Four fingers pull this lever of a hand grip strengthener, with up to 440 N. From the hinge axis, x toward the palm and y up: it turns on a 4 mm rivet in a slot 9.5 to 10 mm wide. At rest a stop, 12.6 to 17.3 mm behind the hinge and 10.75 mm below it in the frame's axes, holds it; the lever's axes then lean 10° to the frame's. An adjusting screw lies on y = 0 toward -x. Its nut, 9.4 mm square, has a tab 7 mm wide and 13 mm high that travels from x -29.5 to -47 and takes 441 N from a spring above. A steel U, 9.7 × 10.5 × 12.2 mm, starts at x -26.5, pinned by a 4 mm rivet at (-18.7, -2.2). A cup, 20.18 mm inside and 5.3 mm long, closes the end at x -60. Near full closing the lever presses a plunger 80 mm below the hinge. Soft rubber is moulded on afterwards; 200,000 a year.

Spring and fingers bend this lever at every squeeze, so it is moulded in PA6-GF30. It parts in the middle plane, and three slides core it.

One slide draws out of the barrel's mouth and forms the nut's channel, 10 mm wide at its inner end and tapered 0.5° a side, with most of the tab's slot above it. The second cores the neck from above, through that slot. The third cuts slots into the grip from the rubber's side, so that the inner face stays closed.

The tongue is 9.2 mm thick, and its tail carries a flat land for the stop. Pockets on both sides of the tail leave a 4 mm web. Two barbed rings of 20.28 mm on the barrel's spigot centre the 20.18 mm cup, and the screw's pull keeps it on. A bump on the grip, 2 mm proud, meets the plunger. In the grip, a rib 3.2 to 3.6 mm thick stands between the two long slots, and cross holes key the rubber. Eight engraved ticks, 2.5 mm apart, show where the tab stands.

The part in CadQuery (millimetres):

```python
"""Finger handle."""

from math import cos, radians, sin, tan
import cadquery as cq

LEAN = 5
HALF, FULLNESS, DRAFT = 10, 2.4, 0.6  # half thickness at the pivot; a fullness of 2 would be an ellipse
LUG_R, SEAM = 11.4, 0.45
TONGUE_HALF = 4.6
TONGUE_R = 5.8
TONGUE_FOOT = -8.5
TAIL_END, TAIL_SLOPE, TAIL_POCKET, TAIL_WEB = 19, 30, cq.Location((8.6, -3.8, 0), (0, 0, 1), -2), 4
STOP_Y = -10.75
STOP_LAND = (12.6, 17.3)
RIVET_HOLE = 4.2
RIVET_HEAD_D = 5.8
RIVET_GRIP = 17
BARREL_RIVET = (-18.7, -2.2)
FINGER = [(-28.4, -105.1, 8.8, -34.5, -96.6, 1), (-17.6, -10.5, 9.5, -23.9, -1.8, 16), (-1, -10.5, 1, -2, -1.8, 0.3),
          (-1, 9.2, 1, -2, 0.8, 0.3), (-60, 10.1, 1, -59, 1.5, 0.3), (-60, -10, 1, -59, -1.4, 0.3),
          (-37.2, -10.3, 6.5, -27.4, -1.7, 14), (-46.6, -102.9, 8.8, -37.7, -96.2, 1)]
FINGER_TAPER = 0.014
GRIP = cq.Location((-17.6, -10.5, 0), (0, 0, 1), -6.5)
PAD_EDGE = [(-26, -7.6, 0), (-9.2, -5, 7.5), (-8, -85, 6.5), (-26, -86.3, 0)]
PAD_SKIN = 1.4
SPINE_FRONT, SPINE_CROWN, SPINE_FLARE, SPINE_RIB = -14.4, -9.9, [(-20.4, -1, 1), (-14.4, -14.5, 20)], 3.6
CORING_X, CORING_Y, CORING_W = -3.6, (-93, -16), 2.6
TIP_CORING_Y, TIP_CORING_W = (-100, -91), 4.6  # a tongue of the rubber fills the tip's core, flush with its front
NECK_CORING_X, NECK_FLOOR = -34.8, -13.7  # the neck is cored through the barrel's slot
KEYS, KEY_X, KEY_D = (-55, -75), -10.4, 2.4
BUMP_Y, BUMP_H, BUMP_L = -64, 2, 10
BARREL_END, SLOT_W, SLOT_END, SLOT_FOOT = -54.7, 7.4, -18.5, 4
SPIGOT_D, BARB_D, BARBS = 19.9, 20.28, (-2, -0.5)  # two barbed rings centre the collar, and the screw's head holds it on
CHANNEL_W, CHANNEL_Y, CHANNEL_END = 10, (-5.9, 4.9), -14
TICKS, TICK_R, TICK_FOOT, TICK_H = 8, 0.6, -0.7, (1.7, 4.3)
COLLAR_L = 5.3
COLLAR_T = 0.91
LIGHT = -29.5
TRAVEL = 17.5


def placed(location, x, y):
    """The point (x, y) of a location's own frame."""
    return cq.Vector((location * cq.Location((x, y, 0))).toTuple()[0])


def outline(corners, grow=0):
    """A wire through corners (x, y, radius), rounded at each. A convex one can grow by an offset."""
    points = [cq.Vector(c[0], c[1], 0) for c in corners]
    arcs = []
    for k, point in enumerate(points):
        back, ahead = ((points[(k + step) % len(points)] - point).normalized() for step in (-1, 1))
        angle = back.getAngle(ahead)
        corner = point - (back + ahead) * (grow / sin(angle))
        radius = corners[k][2] + grow if corners[k][2] else 0
        reach = radius / tan(angle / 2)
        arcs.append((corner + back * reach, corner + ahead * reach, radius))
    wire = cq.Workplane("XY").moveTo(arcs[-1][1].x, arcs[-1][1].y)
    for start, end, radius in arcs:
        wire = wire.lineTo(start.x, start.y)
        if radius:
            wire = wire.tangentArcPoint((end.x, end.y), relative=False)
    return wire.close()


def pillow(corners, taper, half=HALF):
    """A handle's body: full and round from its outline up to a flat crown on either side."""
    levels = []
    for angle in range(-90, 91, 15):
        c, s = cos(radians(angle)), sin(radians(angle))
        r = (abs(c) ** FULLNESS + abs(s) ** FULLNESS) ** (-1 / FULLNESS)
        level = cq.Plane((0, 0, r * s * half), (1, 0, 0), (0, -r * s * taper, 1))
        wire = outline([[top + (rim - top) * r * c for rim, top in zip(k[:3], k[3:])] for k in corners]).val()
        levels.append(wire.moved(cq.Location(level)))
    return cq.Workplane(obj=cq.Solid.makeLoft(levels))


def drafted(profile, depth, draft=1):
    """A profile extruded to both sides of the parting, narrowing as it goes."""
    return profile.extrude(depth, taper=draft).mirror("XY", union=True)


def core(workplane, width, height, radius, depth, draft=DRAFT):
    """A tapered pocket that starts on the plane."""
    def section(grow):
        sketch = cq.Sketch().rect(width + 2 * grow, height + 2 * grow)
        return sketch.vertices().fillet(radius + grow) if radius else sketch

    end = section(-abs(depth) * tan(radians(draft))).moved(cq.Location((0, 0, depth)))
    return workplane.placeSketch(section(0), end).loft()


def disc(radius, draft, depth=14):
    return drafted(cq.Workplane("XY").circle(radius), depth, draft)


def rivet_seat():
    head = cq.Solid.makeCone(RIVET_HEAD_D / 2 + 0.25, RIVET_HEAD_D / 2 + 0.35, 4, cq.Vector(0, 0, RIVET_GRIP / 2))
    return disc(RIVET_HOLE / 2 - 0.05, -DRAFT, RIVET_GRIP / 2).union(head).union(head.mirror("XY"))


def pad_region():
    depth = 14
    rim = outline(PAD_EDGE, depth * tan(radians(DRAFT))).val().moved(cq.Location((0, 0, depth)))
    half = cq.Solid.makeLoft([outline(PAD_EDGE).val(), rim], True)
    region = cq.Workplane(obj=half).mirror("XY", union=True)
    return cq.Workplane(obj=region.val().moved(GRIP))


def on_grip(corners):
    moved = []
    for x, y, r, u, v, q in corners:
        rim, top = placed(GRIP, x, y), placed(GRIP, u, v)
        moved.append((rim.x, rim.y, r, top.x, top.y, q))
    return moved


def spine():
    """The grip's hard core under the pad, with holes into its slots that key the rubber"""
    front = [(x, y, r, SPINE_CROWN + (x - SPINE_FRONT) / 10, y, r) for x, y, r in SPINE_FLARE]
    corners = [(5, -95, 1, 4, -94, 0.5), (5, -1, 1, 4, -1, 0.5), *front, (SPINE_FRONT, -95, 1, SPINE_CROWN, -94, 0.5)]
    part = pillow(on_grip(corners), FINGER_TAPER, HALF - PAD_SKIN)
    for y in KEYS:
        for side in (1, -1):
            foot = cq.Vector(KEY_X, y, side * (SPINE_RIB + CORING_W) / 2)
            key = cq.Solid.makeCone(KEY_D / 2, KEY_D / 2 + 0.15, 8, foot, cq.Vector(0, 0, side))
            part = part.cut(key.moved(GRIP))
    return part


def tongue():
    """Its outline, with the tail's land flat on the shelf."""
    lean = cq.Location((0, 0, 0), (0, 0, 1), 2 * LEAN)
    heel, toe, top, hub = (placed(lean, x, y) for x, y in (
        *((x, STOP_Y - (STOP_LAND[1] + 0.5 - x) * tan(radians(0.5))) for x in STOP_LAND),
        (-14, TONGUE_R), (TONGUE_R * tan(radians(TAIL_SLOPE / 2)), TONGUE_R)))
    toe = toe + (toe - heel) * ((TAIL_END - toe.x) / (toe.x - heel.x))
    tip = hub.y - (TAIL_END - hub.x) * tan(radians(TAIL_SLOPE - 2 * LEAN))
    return outline([(top.x, TONGUE_FOOT, 0.5), (heel.x, heel.y, 3), (toe.x, toe.y, 0.6),
                    (TAIL_END, tip, 2), (hub.x, hub.y, TONGUE_R), (top.x, top.y, 0.5)])


def finger_blank():
    """The finger handle's outside."""
    r, end = SPIGOT_D / 2, COLLAR_T - COLLAR_L
    barbs = [corner for x in BARBS for corner in ((x - 1.1, r), (x - 0.5, BARB_D / 2), (x, BARB_D / 2), (x, r))]
    spigot = (
        cq.Workplane("XY", origin=(BARREL_END, 0, 0))
        .polyline([(end, 0), (end, r - 1), (end + 1, r), *barbs, (0, r), (0, 0)])
        .close()
        .revolve(360, (0, 0, 0), (1, 0, 0))
    )
    ellipsoid = cq.Workplane("XY").sphere(1).val().transformGeometry(
        cq.Matrix([[4.2, 0, 0, 0], [0, 4, 0, 0], [0, 0, BUMP_L / 2 + 0.8, 0]]))
    bump = ellipsoid.moved(GRIP * cq.Location((BUMP_H - 4.2, BUMP_Y, 0), (1, 0, 0), 90))
    return (
        pillow(FINGER, FINGER_TAPER)
        .cut(cq.Workplane("XY", origin=(BARREL_END - 10, 0, 0)).box(20, 40, 40))
        .cut(disc(LUG_R + SEAM, -1))
        .union(drafted(tongue(), TONGUE_HALF))
        .union(bump)
        .union(spigot)
    )


def finger_form():
    """The finger handle as the two mould halves shape it."""
    pocket = core(cq.Workplane("XY", origin=(0, 0, -5)), 12, 4, 1.8, 5 - TAIL_WEB / 2, 2).val().moved(TAIL_POCKET)
    part = (
        finger_blank()
        .cut(pad_region().cut(spine()))
        .cut(rivet_seat().translate((*BARREL_RIVET, 0)))
        .cut(disc(RIVET_HOLE / 2 - 0.01, -DRAFT, TONGUE_HALF))
        .cut(pocket)
        .cut(pocket.mirror("XY"))
    )
    for k in range(TICKS):  # the scale, engraved
        tick = cq.Workplane("XY").circle(TICK_R).extrude(TICK_H[0] + (TICK_H[1] - TICK_H[0]) * k / (TICKS - 1))
        place = cq.Location((LIGHT - TRAVEL * k / (TICKS - 1), TICK_FOOT, HALF + 0.2), (1, 0, 0), -92)
        part = part.cut(tick.val().moved(place))
    return part


def neck_slot(grow):
    """The slot's section over the neck, grown by an offset."""
    back, front = NECK_CORING_X - grow, SLOT_END + grow
    wide, narrow = (SLOT_W / 2 + (SLOT_END - x) * tan(radians(0.5)) + grow for x in (back, front))
    return cq.Sketch().polygon([(back, -wide), (front, -narrow), (front, narrow), (back, wide), (back, -wide)])


def finger_cores():
    """What the slides take out of it: the neck's pocket and the slot over it, the barrel's channel and the rest of the slot, and the grip's slots"""
    meet = SLOT_W + 2 * (SLOT_END - NECK_CORING_X) * tan(radians(0.5))  # the slot's width where its two slides meet
    rise = HALF + 2 - SLOT_FOOT
    slot = (
        cq.Workplane("XZ", origin=(0, SLOT_FOOT, 0))
        .placeSketch(neck_slot(0), neck_slot(rise * tan(radians(0.5))).moved(cq.Location((0, 0, -rise))))
        .loft()
    )
    neck = core(cq.Workplane("XZ", origin=((NECK_CORING_X + SLOT_END - 0.2) / 2, HALF + 2, 0)),
                SLOT_END - 0.2 - NECK_CORING_X, SLOT_W - 0.02, 1.5, HALF + 2 - NECK_FLOOR, 0.5).union(slot)

    barrel = (
        core(cq.Workplane("YZ", origin=(CHANNEL_END, sum(CHANNEL_Y) / 2, 0)),
             CHANNEL_Y[1] - CHANNEL_Y[0], CHANNEL_W, 0.3, -70, -0.5)
        .union(core(cq.Workplane("YZ", origin=(NECK_CORING_X, SLOT_FOOT + 5, 0)),
                    10, meet, 0, -70 + CHANNEL_END - NECK_CORING_X, -0.5))
        .union(core(cq.Workplane("YZ", origin=(CHANNEL_END, -2.7, 0)), 5.6, 3.2, 1, 9.5))
    )

    (low, high), (tip_low, tip_high) = CORING_Y, TIP_CORING_Y
    grip = core(cq.Workplane("YZ", origin=(-20, (tip_low + tip_high) / 2, 0)),
                tip_high - tip_low, TIP_CORING_W, 0.4, -55, -0.5)
    for side in (1, -1):
        start = cq.Workplane("YZ", origin=(-20, (low + high) / 2, side * (SPINE_RIB + CORING_W) / 2))
        grip = grip.union(core(start, high - low, CORING_W, 1.2, -55, -0.5))
    front = cq.Workplane("XY", origin=(CORING_X - 40, -50, 0)).box(80, 140, 20)
    grip = grip.intersect(front.val().moved(GRIP))
    return neck, barrel, grip


def make_finger_handle():
    part = finger_form()
    for pocket in finger_cores():
        part = part.cut(pocket)
    return part


result = make_finger_handle()
```
